A frameless motor in a robot joint needs its own shaft, hollow because the arm's cables pass through it.

Positions run along the axis from the back of the reducer's flange, forward positive:
- A guard tube, 22 mm outside, passes through the whole shaft without touching.
- Two bearings of 30 mm bore and 7 mm width: front one from -5.5 to 1.5 mm, rear one from -46 to -39 mm. Both inner rings are pressed on from the ends.
- A magnet ring of 33 mm bore, from -37 to -7 mm, is bonded on.
- A lip seal runs on 30 mm at 2.3 to 6.3 mm.
- The wave generator, 30 mm bore, starts at 7.8 mm and needs support to 24 mm. Brake hub and encoder ring, also 30 mm, sit behind the rear bearing to -70 mm. All three come off again and must not slip.
- Torque up to 6 Nm, speed 4,800 rpm.
- 80 a year.

Everything on this shaft must run true at 4,800 rpm, so it is turned from C45 in one piece, 94 mm long, with the bearing seats ground.

The 24 mm bore leaves 1 mm round the guard tube. Outside, the shaft is 29.96 mm, so hubs slide on. The two journals are 30.008 mm and grip the inner rings. Between them a collar of 32.96 mm does two jobs: its ends are the bearings' shoulders, and its surface leaves 0.04 mm on the diameter for the magnet ring's adhesive.

A flat at each end, 1 mm deep, drives the wave generator in front and the brake hub behind, and gives set screws a seat. The front flat starts at 7.8 mm, beyond the seal's track, and its end stops the wave generator.

The seal's lip rubs at π × 0.03 × 4,800 / 60 = 7.5 m/s. Soft, turned C45 would wear into a groove there, and its turning marks would pump grease past the lip. Above about 4 m/s a lip seal needs 55 HRC, so the track from 2.5 to 7.3 mm is induction-hardened to that, then plunge-ground to Ra 0.2 to 0.8 µm along with the bearing seats. The flats are milled before the hardening, since the front one starts only 0.5 mm beyond the track.

The wall under the flats is 2 mm. Taken as a full tube of 28 over 24 mm, 6 Nm gives 6,000 × 14 / 27,770 = 3 MPa.

The part in FreeCAD (millimetres):

```python
"""Rotor shaft 85."""

import FreeCAD as App
import Part
from FreeCAD import Vector

Z = Vector(0, 0, 1)
SLIP = 0.04  # off the shaft, at pilots and bonded seats
BEARING_FIT = 0.008
LEAD_IN = 0.5

# Reducer
pilot_t = 5
shaft = 30
seal_t = 4

# Bearing 6806
width = 7

# Motor
stator_l = 32
collar = 33
hollow = 24
brake_l = 15
encoder_l = 7
nose = 24

AIR_GAP = 0.5
SPRING_ROOM = 0.8
BEARING_LIP = 2
BRAKE_GAP = 0.2


def turned(points):
    """Revolves the outline (diameter, z) about Z."""
    outline = [Vector(d / 2, 0, z) for d, z in points]
    face = Part.Face(Part.makePolygon(outline + outline[:1]))
    return face.revolve(Vector(0, 0, 0), Z, 360)


def flat_at(d):
    """How far the flat of a shaft lies from its axis, on the +X side."""
    return d / 2 - (0.5 if d < 10 else 1)


def accumulate(steps):
    return [sum(steps[:i + 1]) for i in range(len(steps))]


def motor_levels():
    """z of the stator's front and back, the bearing wall's front and back, and the backs of brake and encoder."""
    return [-z for z in accumulate((pilot_t + 1, stator_l, 1, width + BEARING_LIP, brake_l, encoder_l))]


def shield_levels():
    """z of the end shield's back, the floors of its bearing and seal seats, its front, and the back of the wave generator's hub."""
    return accumulate((-pilot_t - 0.5, width + SPRING_ROOM, seal_t, 1, AIR_GAP))


def shaft_flats():
    """They drive the wave generator and the brake's hub."""
    floor, wave, hub = flat_at(shaft) - SLIP / 2, shield_levels()[4], motor_levels()[3] - BRAKE_GAP
    across = shaft / 2 + 9
    return [Part.makeBox(1.5, across, abs(length), Vector(floor, -across / 2, min(start, start + length)))
            for start, length in ((wave, nose - wave + 4), (hub, -brake_l - encoder_l - 4))]


_, _, wall, _, _, tail = motor_levels()
d, journal, front = shaft - SLIP, shaft + BEARING_FIT, shield_levels()[0]
# The seal's track, z = 2.5 to 7.3, is induction-hardened to 55 HRC, then plunge-ground to Ra 0.2 to 0.8 um with the journals
part = turned([(hollow, nose), (d - 1, nose), (d, nose - LEAD_IN), (d, front + width + 1), (journal, front + width), (journal, front), (collar - SLIP, front),
               (collar - SLIP, wall), (journal, wall), (journal, wall - width), (d, wall - width - 1), (d, tail + LEAD_IN), (d - 1, tail), (hollow, tail)])
for flat in shaft_flats():
    part = part.cut(flat)

result = part
Part.show(result)
```
